The foremost right-hand swing arm of a tracked robot carries a pair of wheels and pushes on a spring damper. From its pivot, where a 24.95 mm shaft enters from the hull side, the wheels' 25 mm axle lies 160 mm back and runs in two 47 x 12 mm bearings; the damper's pin lies 100 mm back and 44 mm up, with a 22.4 mm long sleeve for an M8 screw, and the wheel discs begin 28 mm either side of the middle plane. Back and up are along and square to the arm, which slopes 41 degrees down to the rear with the damper extended and 19 degrees at the end of its stroke, where the damper's top leans 27 degrees back from square. When the track is pushed in, its lugs pass below the pivot at 29 mm from the axis; the wheels take up to 2.7 kN together, it works in mud, and 50 are needed a year.

The lugs decide the shape at the pivot. The head is only 48 mm high, and its lower front corner has an 18 mm radius, so it reaches 26.5 mm from the axis and the lugs pass. Behind it the beam grows to 62 mm, enough for the 47 mm bearings.

At 44 mm thick the arm leaves 6 mm to each wheel disc, and both bearings fit flush in its eye. It is milled from 6061 from both faces, and from its upper edge for the damper's slot and the cross pin's hole. Pockets 28 mm and 8 mm deep leave an 8 mm web. The wheels reach 2.7 kN at the end of the stroke, where the leaning damper pushes with 5.9 kN. Square to the arm that is 5.25 kN against the wheels' 2.55 kN, so the pivot takes 2.7 kN in that direction (4.4 kN in all, with the 3.5 kN that push along the arm), and at the damper's pin, 100 mm behind it, the arm bends by about 270 N m. The pocketed beam's section modulus is 16,300 mm³ without the cheeks, which gives roughly 17 MPa, far below the 275 MPa at which 6061-T6 yields.

The shaft is pressed 36 mm deep into a 24.92 mm blind socket, closed against mud, and a 6 mm cross pin secures it. The damper sits in a 22.4 mm slot. Its screw goes in from outside, countersunk, into a thread in the far cheek, so the sleeve is clamped without a nut.

CAD program (FreeCAD, mm):

```python
"""Lead arm right."""

import math

import FreeCAD as App
import Part
from FreeCAD import Vector

PLAY = 0.05  # off a shaft or spigot that runs or slides in
PRESS = 0.03  # on a shaft that is pressed in; twice as much on a bronze bush
SEAT = 0.02  # a bearing's shaft is so much larger (m6), and its housing so much smaller (N7)
CLEAR = {3: 3.4, 4: 4.5, 5: 5.5, 6: 6.6, 8: 9, 10: 11, 12: 13.5}  # ISO 273 medium
SINK = 2.24  # ISO 10642 head, in diameters
AXLE_D = 25
SWING_L, SWING_H, SWING_T, SWING_LUG = 160, 62, 44, (-100, 44)
LEAD_HEAD, LEAD_PIN = 48, (6, 45)  # the leading arm's smaller head lets the track's lugs pass
STRUT_EYE_W = 22
CROSS_PIN = (6, 50)

UP, DOWN = Vector(0, 0, 1), Vector(0, 0, -1)


def outline(*points):
    """The edges of an open line, with a third number for the radius at each inner corner."""
    corners = [Vector(p[0], p[1], 0) for p in points]
    edges = []
    start = corners[0]
    for i in range(1, len(points) - 1):
        corner, r = corners[i], points[i][2]
        a = (corners[i - 1] - corner).normalize()
        b = (corners[i + 1] - corner).normalize()
        half = a.getAngle(b) / 2
        first = corner + a * (r / math.tan(half))
        last = corner + b * (r / math.tan(half))
        middle = corner + (a + b).normalize() * (r / math.sin(half) - r)
        edges.append(Part.LineSegment(start, first).toShape())
        edges.append(Part.Arc(first, middle, last).toShape())
        start = last
    edges.append(Part.LineSegment(start, corners[-1]).toShape())
    return edges


def bore(shape, place, way, d, depth, lead_in=0):
    """Cut a round hole from a place on the surface that looks the given way."""
    shape = shape.cut(Part.makeCylinder(d / 2, depth, place, way * -1))
    if lead_in:
        shape = shape.cut(Part.makeCone(d / 2 + lead_in, d / 2, lead_in, place, way * -1))
    return shape


def countersunk(shape, place, way, m, depth):
    return bore(shape, place, way, CLEAR[m], depth, lead_in=(SINK * m - CLEAR[m]) / 2)


def pocket(shape, place, way, length, width, depth, r):
    tool = Part.makeBox(length, width, depth, Vector(-length / 2, -width / 2, -depth))
    tool = tool.makeFillet(r, [e for e in tool.Edges if e.BoundBox.ZLength > depth / 2])
    placement = App.Placement(place, App.Rotation(UP, way))
    return shape.cut(tool.transformed(placement.toMatrix()))


WHEEL_BEARING = (25, 47, 12)


def bearing_eye(shape, x):
    """Seats for the two 6005 bearings of a wheel axle."""
    shape = bore(shape, Vector(x, 0, SWING_T / 2), UP, 41, SWING_T)
    for way in (UP, DOWN):
        shape = bore(shape, Vector(x, 0, 0) + way * (SWING_T / 2), way, WHEEL_BEARING[1] - SEAT, WHEEL_BEARING[2], lead_in=0.5)
    return shape


SWING_SOCKET = 36


def make_lead_arm_right():
    h, t, (lug_x, lug_y) = SWING_H / 2, SWING_T / 2, SWING_LUG
    head = LEAD_HEAD / 2
    edges = outline(
        (-SWING_L, -h),
        (-28, -h, 8), (-14, -head, 12), (head, -head, 18), (head, head, 8), (-14, head, 12), (-28, h, 8),
        (lug_x + 24, h, 8), (lug_x + 8, lug_y + 11, 9), (lug_x - 8, lug_y + 11, 9), (lug_x - 24, h, 8),
        (-SWING_L, h),
    )
    edges.append(Part.Arc(Vector(-SWING_L, h, 0), Vector(-SWING_L - h, 0, 0), Vector(-SWING_L, -h, 0)).toShape())
    profile = Part.Face(Part.Wire(edges))
    profile.translate(Vector(0, 0, -t))
    arm = profile.extrude(Vector(0, 0, SWING_T))

    arm = bearing_eye(arm, -SWING_L)
    for y in (-14.5, 14.5):
        arm = pocket(arm, Vector(-78, y, t), UP, 96, 23, 8, 6)
    arm = pocket(arm, Vector(-76, -3, -t), DOWN, 100, 44, 28, 8)
    arm = bore(arm, Vector(0, 0, -t), DOWN, AXLE_D - PLAY - PRESS, SWING_SOCKET, lead_in=0.5)
    arm = bore(arm, Vector(0, -head, SWING_SOCKET / 2 - t), Vector(0, -1, 0), LEAD_PIN[0], CROSS_PIN[1] + 1)
    arm = pocket(arm, Vector(lug_x, lug_y + 12, 0), Vector(0, 1, 0), 76, STRUT_EYE_W + 0.4, lug_y + 12 - h + 1, 6)  # the damper's clevis
    arm = countersunk(arm, Vector(lug_x, lug_y, t), UP, 8, t)
    arm = bore(arm, Vector(lug_x, lug_y, -t), DOWN, 8, t)
    return arm.removeSplitter()


result = make_lead_arm_right()
Part.show(result)
```
